A lift motor has to stand on top of a drone's tail boom. This housing carries it.

Datum: boom axis below the rotor's axis; x forward, z up (mm).
- Boom: Ø25, with M4 threaded nuts on top at x 39 and −70; their Ø7 heads stand 0.5 proud. Cable slot from x −60 to −26, 14 wide.
- Motor: base at z 30, with four M3 threads on a 25 circle. Its Ø56 bell turns from z 38 upward; three thick leads leave it rearward.
- A Ø52 x 2 metal plate lies under the motor to spread its heat.
- Rotor: up to 65 N upward and 1.5 N m about its axis; vibration.
- The motor needs cooling air in hover. In cruise the rotor stands still and drag counts.
- Rain. Water that runs into the boom leaves by a drain at its tail end.
- 100 a year.

Lift pulls the pod off the boom, so the load path comes first. The two boom screws stand either side of the rotor; the front one takes 65 x 70 / 109 = 42 N, and the 1.5 N m adds 14 N sideways. Each goes through a solid post, and a foot shaped to the tube keeps the pod from rocking.

The motor's seat is a 38 mm boss with its top at z 28, under the heat plate. Nylon creeps under a tight screw, so the four holes are 5.1 mm, for steel sleeves that take the clamping. The motor screws go in from below, which means the motor is fitted before the pod goes on the boom.

Round this is a streamlined shell, 138 mm long and 70 wide, with 1.6 mm sides and a tail that slopes down 12°. A 60 mm opening clears the bell by 2 mm. Two slots in the front cheeks let air in, and a 14 mm slot in the floor passes the leads and lets rain drain into the boom.

Sintered PA12 makes this hollow shape in one piece without a tool.

CAD program (CadQuery, mm):

```python
"""Rear pod. Drawn at the aircraft's x and z, but with y from the boom's axis: the brief's datum, on the boom's axis below the rotor, lies at x -418, y 0, z 289."""

import cadquery as cq

BOOM_Z = 289
BOOM_D = 25
REAR_X = -418
REAR_POD_R, REAR_POD_NOSE, REAR_POD_TAIL, REAR_POD_Z = 35, 48, -90, (302, 336)
BOOM_TOP, BOOM_SEAT_Z = BOOM_Z + BOOM_D / 2, 307
POD_BOLT_XS = (REAR_X + 39, REAR_X - 70)
POD_SLOT = (REAR_X - 60, REAR_X - 26)
SLOT_W = 14
MOTOR_D = 56
MOTOR_PCD = 25
MOTOR_PLATE_T = 2
MOTOR_GRIP = 14
REAR_BASE_Z = 319
MOTOR_BOSS_D, MOTOR_SLEEVE_D, MOTOR_WASHER = 38, 5, (3.2, 7, 0, 0.5)  # the screws clamp steel sleeves, not the nylon
MOTOR_HOLES = [(i * MOTOR_PCD / 8 ** 0.5, j * MOTOR_PCD / 8 ** 0.5) for i in (1, -1) for j in (1, -1)]  # four M3 on the usual 25 circle
SIDES = (1, -1)  # port, starboard


def block(x0, x1, y0, y1, z0, z1):
    """A box between limits."""
    return cq.Workplane("XY", origin=(x0, y0, z0)).box(x1 - x0, y1 - y0, z1 - z0, centered=False)


def posts(spots, z0, z1, d):
    """Upright bosses or holes at each x, y."""
    return cq.Workplane("XY", origin=(0, 0, z0)).pushPoints(spots).circle(d / 2).extrude(z1 - z0)


def pod_vent(x, z, side):
    """The air slot in one of a pod's cheeks."""
    return (
        cq.Workplane("YZ")
        .workplane(offset=24)
        .rect(15, 4)
        .extrude(36)
        .edges("|X")
        .fillet(1.5)
        .rotate((0, 0, 0), (0, 0, 1), side * 45)
        .translate((x, 0, z))
    )


def rear_pod_plan(depth, z):
    r, nose, tail = REAR_POD_R - depth, REAR_POD_NOSE - depth, REAR_POD_TAIL + 3 * depth
    points = [(tail, 2), (-45, r - 12), (0, r), (28, r - 7), (nose, 0)]
    outline = points + [(x, -y) for x, y in points[-2::-1]]
    return cq.Workplane("XY", origin=(REAR_X, 0, z)).spline(outline).close()


bottom, top = REAR_POD_Z
screws, bolts = [(REAR_X + x, y) for x, y in MOTOR_HOLES], [(x, 0) for x in POD_BOLT_XS]
seat = REAR_BASE_Z - MOTOR_PLATE_T
slope = cq.Plane(cq.Location((REAR_X - 38, 0, top), (0, 1, 0), -12))

room = (
    rear_pod_plan(1.6, bottom + 2)
    .extrude(top - bottom - 3.6)
    .cut(cq.Workplane(slope).workplane(offset=-1.6).center(-30, 0).rect(100, 100).extrude(31.6))
    .cut(posts([(REAR_X, 0)], bottom, seat, MOTOR_BOSS_D))
    .cut(posts(bolts, bottom, top, 11.5))
    .cut(block(REAR_X - 100, POD_BOLT_XS[1], -20, 20, bottom, top))
)

foot = (
    cq.Workplane("XZ", origin=(REAR_X, 0, BOOM_Z))
    .polyline([(-108, 0), (-108, -13.4), (-85, -16.5), (50, -16.5), (61, -13.4), (61, 0)])
    .close()
    .revolve(360, (0, 0, 0), (1, 0, 0))
    .intersect(block(REAR_X - 120, REAR_X + 70, -20, 20, BOOM_Z + 3, bottom + 1.5))
)

boom = cq.Workplane("YZ", origin=(REAR_X - 120, 0, BOOM_Z)).circle((BOOM_D + 0.1) / 2).extrude(190)
slot = block(*POD_SLOT, -SLOT_W / 2, SLOT_W / 2, BOOM_Z, bottom + 3).edges("|Z").fillet(5)

pod = (
    rear_pod_plan(0, bottom)
    .extrude(top - bottom)
    .edges("%BSPLINE")
    .chamfer(1)
    .cut(cq.Workplane(slope).center(-30, 0).rect(100, 100).extrude(30))
    .union(foot)
    .cut(room)
    .cut(boom)
    .cut(posts([(REAR_X, 0)], top - 5, top + 1, MOTOR_D + 4))
    .cut(posts([(REAR_X, 0)], bottom + 2, seat, 16))
    .cut(slot)
    .cut(posts(screws, BOOM_Z, seat, MOTOR_SLEEVE_D + 0.1))
    .cut(posts(screws, BOOM_Z, REAR_BASE_Z - MOTOR_GRIP, MOTOR_WASHER[1] + 0.6))
    .cut(posts(bolts, BOOM_Z, BOOM_TOP + 0.7, 7.6))
    .cut(posts(bolts, BOOM_Z, BOOM_SEAT_Z, 4.5))
    .cut(posts(bolts, BOOM_SEAT_Z, top, 8.4))
)
for side in SIDES:
    pod = pod.cut(pod_vent(REAR_X, 315, side))

result = pod
```
